A robot track's bed rests on levelling points. At each one an M16 jack screw presses down on a steel pad, and two M12 studs beside it hold the bed down. The pad needs a piece on top that takes all three.

Datum is the jack screw's axis. The studs stand 48 mm to either side of it along the track. The pad is 19 mm thick, and its inner edge is 40 mm from the axis across the track. It has 18.5 mm holes under both studs. On the other side, the heads of the pad's own bolts begin 46 mm from the axis. The piece will be welded to the pad.

The jack screw brings up to 8 kN. The studs must be screwed in from above, since the pad lies flat on the table. We build 720 of these points a year.

The studs decide the thickness. They need thread, and the pad's holes are too wide to give any. A block of 15.9 mm S235 plate gives an M12 stud 1.3 diameters of engagement.

It is laser-cut, 136 x 50 mm with 5 mm corners. The length leaves 20 mm beyond each stud's axis, and the width leaves room for a weld all round between the pad's edge and the bolt heads.

The two threads, 96 mm apart, are drilled and tapped after the block is welded to its pad, so the heat can't pull them out of place. The tap runs out through the pad's wider holes. The middle stays plain: the jack screw stands on it, and 8 kN on a core of about 144 mm² is 56 MPa.

The part in CadQuery (millimetres):

```python
"""Pad block."""

import cadquery as cq

T16 = 15.88
BLOCK_L = 136
BLOCK_W = 50
STUDS = 96


result = (
    cq.Workplane("XY")
    .box(BLOCK_W, BLOCK_L, T16, centered=(True, True, False))
    .edges("|Z")
    .fillet(5)
    .faces(">Z")
    .workplane(origin=(0, 0, T16))
    .pushPoints([(0, -STUDS / 2), (0, STUDS / 2)])
    .hole(12)
)
```
